A vacuum chamber at up to 250 °C sits in a painted cabinet. The collar is fixed round its mouth and holds it against the cabinet's front through insulation. 300 a year.

From the chamber's centre, in mm:

- Stainless steel chamber: 511.5 wide, 530.5 high outside, corner radius 34.8, walls 4.76 thick and slightly springy between corners.
- In front: mica rings bearing 7 to 19 outside the wall, hung on two 4 mm pins pressed into the collar at x ±280, z 0.
- Six fixed 8 mm pins pass through at x 0 and ±185, z ±317. On each a spring presses a 24 mm washer on the collar's back with 113 N.

The chamber grows by 0.4% when hot, from a point 354 below its centre; the pins stay cold and must not touch the collar. Under vacuum the door's pane presses on the rings with up to 540 × 559 × 0.101 = 30 kN. Room: 700 × 700.

The collar works as a short cantilever all round the chamber. The 30 kN spread over 2.1 m of mica is 14.5 N/mm, acting 13 mm from the wall. In 7.94 mm plate that gives 6 × 14.5 × 13 / 7.94² = 18 MPa, so the face behind the mica stays flat. I use 304, which welds to a stainless chamber and grows with it.

It is one flat laser-cut frame, 600 × 620 mm. The opening is 0.8 mm larger than the chamber all round, and the weld fills that gap. Eight nibs, 30 mm wide, bridge it and centre the frame on the flat walls, which can give a little.

The pins lie beyond the frame's edge, so six round ears of 36 mm carry the washers. Their holes are 15 mm and centred on the pins when the chamber is half warm. Growth then shifts them at most 1.4 mm either way, out of 3.5 mm, and about 2 mm remains for tolerances.

The model, in CadQuery:

```python
"""Collar. Eight nibs centre it on the walls, where these can give; the weld fills the gap between them. Its holes are centred on their pins when it is half warm. It is drawn lying flat from the chamber's centre: y here is the brief's z, and points up."""

import cadquery as cq

T = 1.52  # housing, door, racks
T_CHANNEL = 3.04
T_WALL = 4.76
HALF_H = 381
ROOM_W = 502
ROOM_H = 521
ROOM_R = 30
OUT_X = ROOM_W / 2 + T_WALL
OUT_Z = ROOM_H / 2 + T_WALL
COLLAR, COLLAR_T, COLLAR_GAP, NIB_W, NIB_PITCH = (600, 620), 7.94, 0.8, 30, 260
COLLAR_PITCH, COLLAR_Z = 185, (317, -317)
HOLDER_X = [COLLAR_PITCH * i for i in (-1, 0, 1)]
HOLDERS = [(x, z) for z in COLLAR_Z for x in HOLDER_X]
HOLDER_EAR = 36
HOLDER_HOLE = 15
GROWTH = 0.004  # at 250 C the chamber has grown by this share, from the middle of its soles
BREAK_PINS = [(-280, 0), (280, 0)]
BREAK_PIN = (4, 16)
RUNNER_T = 22.225
RAIL_TOP = T + T_CHANNEL - HALF_H
FOOT_Z = RAIL_TOP + RUNNER_T


def mouth(grow):
    """The chamber's inside outline, grown all round, as deep as the collar."""
    return (
        cq.Workplane("XY")
        .box(ROOM_W + 2 * grow, ROOM_H + 2 * grow, COLLAR_T, centered=(True, True, False))
        .edges("|Z")
        .fillet(ROOM_R + grow)
    )


holders = [(x - x * GROWTH / 2, z - (z - FOOT_Z) * GROWTH / 2) for x, z in HOLDERS]

collar = (
    cq.Workplane("XY")
    .box(*COLLAR, COLLAR_T, centered=(True, True, False))
    .edges("|Z")
    .fillet(10)
)
ears = cq.Workplane("XY").pushPoints(holders).circle(HOLDER_EAR / 2).extrude(COLLAR_T)
holes = cq.Workplane("XY").pushPoints(holders).circle(HOLDER_HOLE / 2).extrude(COLLAR_T)
collar = collar.union(ears).cut(holes).cut(mouth(T_WALL + COLLAR_GAP))

nibs_z = (
    cq.Workplane("XY")
    .rarray(NIB_PITCH, 2 * (OUT_Z + COLLAR_GAP), 2, 2)
    .rect(NIB_W, 2 * COLLAR_GAP)
    .extrude(COLLAR_T)
)
nibs_x = (
    cq.Workplane("XY")
    .rarray(2 * (OUT_X + COLLAR_GAP), NIB_PITCH, 2, 2)
    .rect(2 * COLLAR_GAP, NIB_W)
    .extrude(COLLAR_T)
)
pins = cq.Workplane("XY").pushPoints(BREAK_PINS).circle(BREAK_PIN[0] / 2).extrude(COLLAR_T)

result = collar.union(nibs_z).union(nibs_x).cut(pins)
```
